- Last gear of a toy robot's foot drive: it turns the wheel axle. One in each foot, 400,000 a year.
- Datum: the axle's centre line, and the gearbox's middle plane (x 0), mm.
- Driving pinion: 12 teeth, module 0.5, 20° pressure angle, profile shift +0.3. It lies at x 2 to 6, on a shaft 12 away.
- Ratio needed: 3:1.
- Axle: steel, 2 mm, with a knurled seat for this gear. Gear and axle must turn as one.
- Room: a larger gear turns beside it, its face at x 2. The gearbox wall is at x 7.8. The case leaves a radius of 9.85 at x 0, narrowing to 9.7 at that wall.
- Torque 20 mN m running, 70 mN m when a wheel is held. Speed up to 130 rpm, greased, both directions.
- It should run quietly.

3:1 on a 12-tooth pinion means 36 teeth, and at module 0.5 the pitch radii of 3 and 9 mm fill the 12 mm centre distance exactly. The pinion's +0.3 shift is balanced by -0.3 here. The tips then reach 9.35 mm, 0.4 mm inside the case.

At 70 mN m a tooth carries 70 / 9 = 7.8 N. Over a 3 mm face, with a form factor near 0.35, that is 7.8 / (3 x 0.5 x 0.35) = 15 MPa. Moulded acetal stands that easily and runs quietly in grease.

The teeth lie at x 2.6 to 5.6, within the pinion's width and 0.6 mm clear of the neighbouring gear. A 4.8 mm hub extends the bore to 5 mm and ends 0.2 mm from the wall. The bore is 1.96 mm, pressed onto the knurl. A recess 1.3 mm deep between hub and rim evens out the wall, which helps the gear stay round as it cools. The gate's stub is sunk 0.5 mm in the back.

The model, in CadQuery:

```python
"""Output gear."""

import math
import cadquery as cq

DRAFT = 1
GATE_SINK = 0.5
MODULE, SHIFT, TEETH = 0.5, 0.3, ((8, 32), (10, 40), (12, 36))
AXLE_D = 2
MIDDLE_WAY = 135
OUTPUT_X = (2.6, 5.6, 7.6)
GATE_AT, GATE_D = (0, 3.2), 2  # place and width of the pocket that sinks the gate's stub in the gear's back


def polar(radius, angle):
    return radius * math.cos(math.radians(angle)), radius * math.sin(math.radians(angle))


def rod(at, d, start, end, draft):
    """A post or pin along x, d across at start; it narrows by the draft on its way to end."""
    length = abs(end - start)
    narrow = d / 2 - length * math.tan(math.radians(draft))
    return cq.Workplane(obj=cq.Solid.makeCone(d / 2, narrow, length, cq.Vector(start, *at), cq.Vector(end - start, 0, 0)))


def tooth_angle(teeth, shift, radius):
    """Half the angle of an involute tooth at a radius, 20 degree pressure angle, thinned for backlash."""
    involute, pressure, pitch = lambda a: math.tan(a) - a, math.radians(20), MODULE * teeth / 2
    thick = MODULE * (math.pi / 2 + 2 * shift * math.tan(pressure)) - 0.04
    return thick / 2 / pitch + involute(pressure) - involute(math.acos(min(pitch * math.cos(pressure) / radius, 1)))


def gear(teeth, shift, first, start, end):
    """A spur gear along x with a tooth in the direction first."""
    pitch = MODULE * teeth / 2
    root, tip = pitch + MODULE * (shift - 1.25), pitch + MODULE * (shift + 1)
    foot = max(root, pitch * math.cos(math.radians(20)))
    middle = (foot + tip) / 2

    def point(r, way, n):
        return polar(r, first + 360 * n / teeth + way * math.degrees(tooth_angle(teeth, shift, r)))

    profile = cq.Workplane("YZ", origin=(start, 0, 0)).moveTo(*point(root, -1, 0))
    for k in range(teeth):
        if k:
            profile = profile.lineTo(*point(root, -1, k))
        if foot > root + 0.01:
            profile = profile.lineTo(*point(foot, -1, k))
        profile = (
            profile.threePointArc(point(middle, -1, k), point(tip, -1, k))
            .lineTo(*point(tip, 1, k))
            .threePointArc(point(middle, 1, k), point(foot, 1, k))
        )
        if foot > root + 0.01:
            profile = profile.lineTo(*point(root, 1, k))
    return profile.close().extrude(end - start)


def make_output_gear():
    back, face, end = OUTPUT_X
    teeth = TEETH[2][1]
    groove = (
        cq.Workplane("XY")
        .polyline([(face, 2.4), (face - 1.3, 2.5), (face - 1.3, 6.5), (face, 6.6)])
        .close()
        .revolve(360, (0, 0), (1, 0))
    )
    bore = cq.Workplane("YZ", origin=(back, 0, 0)).circle((AXLE_D - 0.04) / 2).extrude(end - back)
    return (
        gear(teeth, -SHIFT, MIDDLE_WAY + 180 / teeth, back, face)
        .cut(groove)
        .union(rod((0, 0), 4.8, face, end, DRAFT))
        .cut(bore)
        .cut(rod(GATE_AT, GATE_D, back + GATE_SINK, back, -10))
    )


result = make_output_gear()
```
